At the undriven end of a small belt conveyor, each flat belt turns round a free-running pulley.

- Belt: 30 mm wide, 2 mm thick, up to 0.31 m/s, both directions. It must stay centred without side flanges.
- The belt's underside runs level with a slide bed, whose top is 30 mm above the pulley's axis.
- The axle stands still. It is 17 mm across and carries two sealed 6003 bearings (17 × 35 × 10 mm), which slide onto it.
- Between the axle's shoulder and the conveyor's side plate there are 36 mm, of which a spacer ring takes 1.5 mm.
- Radial load: 300 N from the belt, and up to 245 N downward from goods that leave over it.
- Indoors, dry. 150 pieces a year.

The bed's height fixes the diameter at 60 mm. A width of 34 mm leaves 2 mm beside the belt on each side and 0.5 mm of end play next to the spacer.

With no flanges, a crown has to centre the belt. The middle 17 mm is cylindrical, and the radius falls by 0.3 mm toward each edge. It works in both running directions.

The outer rings turn with the pulley, so they get the tight fit: each side has a seat of 34.98 mm, 10 mm deep, with a lead-in for pressing. The bearings then end flush with the faces. A 28 mm bore between the seats leaves a 3.5 mm shoulder for the outer rings and keeps clear of the inner ones.

Aluminium 6061 turned from bar suits these loads: the rim over the bearings is 12.5 mm thick.

The model, in CadQuery:

```python
"""Idler."""

import cadquery as cq

PRESS = 0.01
LEAD_IN = 0.5
PULLEY_D = 60
PULLEY_W = 34
CROWN = 0.3
B6003 = (17, 35, 10)
BEARING_RELIEF = 28


def pulley_profile(inside):
    r, w = PULLEY_D / 2, PULLEY_W / 2
    half = [(r, w / 2), (r - CROWN, w - LEAD_IN), (r - CROWN - LEAD_IN, w), *inside]
    return [(x, -z) for x, z in half[::-1]] + half


IDLER_SEAT = B6003[1] / 2 - PRESS
IDLER = pulley_profile(
    [
        (IDLER_SEAT + LEAD_IN, PULLEY_W / 2),
        (IDLER_SEAT, PULLEY_W / 2 - LEAD_IN),
        (IDLER_SEAT, PULLEY_W / 2 - B6003[2]),
        (BEARING_RELIEF / 2, PULLEY_W / 2 - B6003[2]),
    ]
)

result = cq.Workplane("XZ").polyline(IDLER).close().revolve(360, (0, 0), (0, 1))
```
